Each corner of a 302 kg welding cart stands on a bought castor, and this part joins the castor to the frame; 800 are needed a year. The frame's corner is made of two 40 mm square steel tubes with 2 mm walls, flush underneath. At the rear a post of the same tube stands in the corner itself, its open end flush with them, and the side tube stops against it, 40 mm short of the frame's end. The castor's centre lies 60 mm in from the frame's side and 68 mm from its end at the front, or 64 mm at the rear. Its top plate is 115 x 100 x 5 mm, the long side along the cart, with four holes for M8 at 90 x 75 mm. Allow 2,000 N on one castor; the rear ones swivel, with the wheel 45 mm off the castor's centre. Worn castors are replaced from below, and there is no access from above.

The castor's screws fall partly under the tubes, where no nut can be reached and a 2 mm wall holds no thread. So I weld a thick plate under the corner and tap it.

It is 120 x 110 x 15 mm in S235, cut by laser with 8 mm corner radii. That covers the castor's plate and stays inside the frame's outline. The four M8 holes go right through at 90 x 75. An M8 x 16 screw passes the 5 mm castor plate and engages 11 mm, so it holds well and stops short of the tube above.

The castor's centre is 20 mm inside the side tube's edge, and a rear wheel swung inward stands 65 mm inside it. That tube stops at the rear post, so it holds only 84 mm of the pad's length. Carried by it alone, 2,000 N then makes 130 N m on a section of 84 x 15, or 41 MPa, far below the 235 MPa at which S235 yields. The thickness therefore comes from the thread, not from bending.

The part in build123d (millimetres):

```python
"""Castor pad."""

from build123d import *

PAD = (120, 110, 15)
CASTOR_HOLES = (90, 75)
UP = (Align.CENTER, Align.CENTER, Align.MIN)
CUT = Mode.SUBTRACT


def corners(w, h, at=(0, 0)):
    return [(at[0] + a * w / 2, at[1] + b * h / 2) for a in (-1, 1) for b in (-1, 1)]


def rods(spots, d, z0, z1, mode=Mode.ADD):
    with Locations(*[(x, y, min(z0, z1)) for x, y in spots]):
        Cylinder(d / 2, abs(z1 - z0), align=UP, mode=mode)


def holes(spots, d, z0, z1):
    rods(spots, d, z0, z1, CUT)


with BuildPart() as pad:
    with BuildSketch():
        RectangleRounded(*PAD[:2], 8)
    extrude(amount=PAD[2])
    holes(corners(*CASTOR_HOLES), 8, 0, PAD[2])

result = pad.part
```
